- Last gear of a toy's reduction; it turns the wheel axle.
- Datum: face of a collar on the axle, against which the gear is pushed.
- Axle seat: 1.8 mm across, 1.3 mm long from the collar. The gear must turn with it.
- Driven by a nylon pinion: 8 teeth, module 0.3, 20 degrees, profile shifted out by 0.4 module, 3.16 mm over the tips, on a shaft 6.0 mm away. It spans from 0.2 mm behind the datum to 1.8 mm ahead.
- Ratio 4 to 1.
- Another wheel, on the pinion's shaft, sweeps past 1.8 mm ahead of the datum.
- Trough round the gear: 5.3 mm radius.
- Torque 6.5 mN m at stall, 190 rpm, greased.
- 200,000 a year.

With 32 teeth the pitch radius is 4.8 mm, so a stall puts 6.5/4.8 = 1.35 N on the teeth. Over a 1.4 mm face at module 0.3 that is light work for moulded acetal, which also runs well against a nylon pinion.

The profile is shifted in by 0.4 module to match the pinion, and the tips reach 10.06 mm, 0.27 mm clear of the trough. The 1.4 mm width leaves 0.4 mm to the neighbouring wheel.

That gap is why the outer face has a ring sunk 0.35 mm deep: the mould's gate sits in it, and its stub cannot touch the wheel sweeping past.

The bore is 1.74 mm, a press of 0.06 on the seat, with a lead-in at both ends. That strains the bore by over 3 %, so its grip after long storage needs a test.

The part in CadQuery (millimetres):

```python
"""Axle gear."""

import math
import cadquery as cq

MODULE, PINION_TEETH, WHEEL_TEETH, SHIFT, BACKLASH = 0.3, 8, 32, 0.4, 0.06
PINION_TIP_R, WHEEL_TIP_R, TIP_GAP = 1.58, 5.03, 0.07  # long teeth: contact ratio 1.2 with all play taken up, 1.0 at centres 0.15 too wide
CENTRES = MODULE * (PINION_TEETH + WHEEL_TEETH) / 2
GEAR_W = 1.4
GATE_RECESS_R = (1.8, 3.7)
GATE_RECESS_H = 0.35
AXLE_TIGHT = 0.06
AXLE_SEAT_D = 1.8


def polar(radius, degrees):
    return radius * math.cos(math.radians(degrees)), radius * math.sin(math.radians(degrees))


def slope(degrees):
    return math.tan(math.radians(degrees))


def gear_outline(teeth):
    """Involute teeth of 20 degrees, the first on the x axis. The pinions are shifted out and the wheels in."""
    shift = SHIFT if teeth == PINION_TEETH else -SHIFT
    pitch = MODULE * teeth / 2
    tip, other = (PINION_TIP_R, WHEEL_TIP_R) if teeth == PINION_TEETH else (WHEEL_TIP_R, PINION_TIP_R)
    base, root = pitch * math.cos(math.radians(20)), CENTRES - other - TIP_GAP
    involute = lambda r: math.tan(a := math.acos(min(base / r, 1))) - a
    thick = MODULE * (math.pi / 2 + 2 * shift * slope(20)) - BACKLASH / 2
    half = lambda r: math.degrees(thick / (2 * pitch) + involute(pitch) - involute(r))
    middle = (base + tip) / 2
    step = 360 / teeth
    outline = cq.Workplane("XY").moveTo(*polar(root, -half(base)))
    for i in range(teeth):
        angle = i * step
        outline = (
            outline.lineTo(*polar(base, angle - half(base)))
            .threePointArc(polar(middle, angle - half(middle)), polar(tip, angle - half(tip)))
            .threePointArc(polar(tip, angle), polar(tip, angle + half(tip)))
            .threePointArc(polar(middle, angle + half(middle)), polar(base, angle + half(base)))
            .lineTo(*polar(root, angle + half(base)))
            .threePointArc(polar(root, angle + step / 2), polar(root, angle + step - half(base)))
        )
    return outline.close()


def bore(d, z0, z1, lead=0.12):
    """A hole along z with a lead-in at each end."""
    return (
        cq.Workplane("XZ")
        .polyline([(0, z0), (d / 2 + lead, z0), (d / 2, z0 + lead), (d / 2, z1 - lead), (d / 2 + lead, z1), (0, z1)])
        .close()
        .revolve(360, (0, 0, 0), (0, 1, 0))
    )


def gate_recess(face, radii=GATE_RECESS_R):
    """A ring sunk in a wheel's face, so that the gate's stub stays clear of the next wheel or wall."""
    inner, outer = radii
    return (
        cq.Workplane("XZ")
        .polyline([(inner, face), (inner + 0.2, face - GATE_RECESS_H), (outer - 0.2, face - GATE_RECESS_H), (outer, face)])
        .close()
        .revolve(360, (0, 0, 0), (0, 1, 0))
    )


result = (
    gear_outline(WHEEL_TEETH)
    .extrude(GEAR_W)
    .cut(gate_recess(GEAR_W))
    .cut(bore(AXLE_SEAT_D - AXLE_TIGHT, 0, GEAR_W))
)
```
